A delivery robot's tower has a row of small signal lamps on each flank, and this part covers them and lets their light out. It fills an upright, round-ended opening, 361 by 37 mm, in the tower's outer covers. Measured from the tower's centre plane, the covers' outside lies at 222 mm at the opening's lower end, 216 in the middle and 214 at the top.

Behind it stands a lamp board, 24 by 328 mm, with its outer face 198.5 mm from that plane. It has twelve lamps at 28 mm pitch about the opening's middle. Three M3 studs, at the middle and 140 mm above and below it, stand 4.4 mm out of the board. They are the ends of hexagon pillars, which are turned in from behind the board before it goes on the tower. Luggage trolleys scrape along the flank, and it is wiped wet. We need 4,000 a year.

The strip must follow a curved flank, take knocks and fix to the three studs. A moulding in smoke-tinted polycarbonate does this in one piece.

It is a shallow tray with 2.5 mm walls. Its face follows the covers' curve and stands 1.5 mm proud of them, so a trolley rubs on the strip before the edges of the opening. The sides taper by 1 degree for the mould and leave 0.4 to 0.7 mm to the opening.

The face is closed, because a wet cloth would press water through open lamp holes onto the lamp board. A 5 mm hole would also show its lamp only to people within about 10 degrees of straight ahead. Instead the lamps shine through the face: its tint passes a fifth of their light through 2.5 mm, enough for a signal lamp indoors. Light from the room has to cross it twice, so at most a twenty-fifth comes back from inside and the strip looks black. Three 8 mm bosses reach back to the board at 0 and ±140 mm. These places fall midway between lamps, so no boss stands in front of one. Each has a 4 mm bore for a melted-in M3 insert, because the thread has to survive repairs.

The part in build123d (millimetres):

```python
"""Side strip, drawn in its place on the tower: x runs out from the centre plane and z up from the floor, with the opening's middle at z = 575."""

import math
from functools import cache
from build123d import *

DRAFT = 1
FAR = 1200  # reach of cutting bodies
JACKET_ROWS = [(204, 246, 247), (284, 232, 228), (364, 224, 217), (444, 220, 210), (524, 217, 206),
               (604, 215.5, 204), (684, 214.5, 202.5), (764, 214, 202), (844, 213.5, 201.5), (924, 213, 201)]  # height, half width, half depth
STRIP_W, STRIP_L, STRIP_Z, STRIP_PROUD, STRIP_BACK_X = 36, 360, 575, 1.5, 205
THIN = 1.9
BOARD_T = 1.6
FRAME_X = 145
LAMP_HOLES = (-140, 0, 140)
LAMP_STAND = 50
LAMP_X = FRAME_X + THIN + LAMP_STAND
BELOW = (Align.CENTER, Align.CENTER, Align.MAX)
ABOVE = (Align.CENTER, Align.CENTER, Align.MIN)


def tan(degrees):
    return math.tan(math.radians(degrees))


def polar(r, bearing, z=0):
    """A point at a bearing from -y, positive toward +x."""
    return Vector(r * math.sin(math.radians(bearing)), -r * math.cos(math.radians(bearing)), z)


def facing(at, way, across=None):
    """A place whose z points the given way."""
    way = Vector(way).normalized()
    return Location(Plane(at, across or (Vector(1, 0, 0) if abs(way.X) < 1e-6 else Vector(0, 0, 1).cross(way)), way))


def beyond(plane):
    """All that lies on the side to which the plane faces."""
    with BuildPart() as space:
        with BuildSketch(plane):
            Rectangle(2 * FAR, 2 * FAR)
        extrude(amount=FAR)
    return space.part


def boss(place, d, bore, length):
    """A drafted screw boss, from its seat at the place toward the wall."""
    with BuildPart() as tube:
        with Locations(place):
            Cone(d / 2, d / 2 + length * tan(0.6), length, align=ABOVE)
            add(turned((0, 0), (bore / 2, 0), (bore / 2, 1.5 * bore), (bore / 2 - (length - 1.5 * bore) * tan(0.6), length), (0, length)), mode=Mode.SUBTRACT)
    return tube.part


def turned(*points):
    """A round body from its half section, as radius and height."""
    with BuildPart() as body:
        with BuildSketch(Plane.XZ):
            with BuildLine():
                Polyline(*points, close=True)
            make_face()
        revolve(axis=Axis.Z)
    return body.part


@cache
def jacket_form(inset):
    with BuildPart() as jacket:
        for z, half_w, half_d in JACKET_ROWS:
            with BuildSketch(Plane.XY.offset(z)):
                add(oval(half_w - inset, half_d - inset, half_d - inset))
        loft()
    return jacket.part


def oval(half_w, front, back):
    """A smooth egg: half ellipses to the front and to the back."""
    points = [(half_w * p.X, (back if p.Y > 0 else front) * p.Y) for p in (polar(1, a) for a in range(0, 360, 15))]
    return Face(Wire(Edge.make_spline([Vector(p) for p in points], periodic=True, parameters=list(range(len(points) + 1)))))


def side_strip_forms():
    def bar(inset):
        with BuildPart() as form:
            with BuildSketch(Plane.YZ.offset(LAMP_X)):
                with Locations((0, STRIP_Z)):
                    SlotOverall(STRIP_L + 0.6 - 2 * inset, STRIP_W + 0.6 - 2 * inset, rotation=90)
            extrude(amount=35, taper=DRAFT)
            add(jacket_form(inset - STRIP_PROUD), mode=Mode.INTERSECT)
        return form.part

    with BuildPart() as skin:
        add(bar(0))  # closed against water: the lamps shine through its smoke tint
    with BuildPart() as room:
        add(bar(2.5))
        add(beyond(-Plane.YZ.offset(STRIP_BACK_X)))
        for z in LAMP_HOLES:
            add(boss(facing((LAMP_X + BOARD_T, 0, STRIP_Z + z), (1, 0, 0)), 8, 4, 30), mode=Mode.SUBTRACT)
    return skin.part, room.part


forms = side_strip_forms()
holes = ()

skin, room = forms
with BuildPart() as piece:
    add(skin)
    add(room, mode=Mode.SUBTRACT)
    for place, d in holes:
        with Locations(place * Pos(0, 0, 1)):
            Cylinder(d / 2, 5.5, align=BELOW, mode=Mode.SUBTRACT)

result = piece.part
```
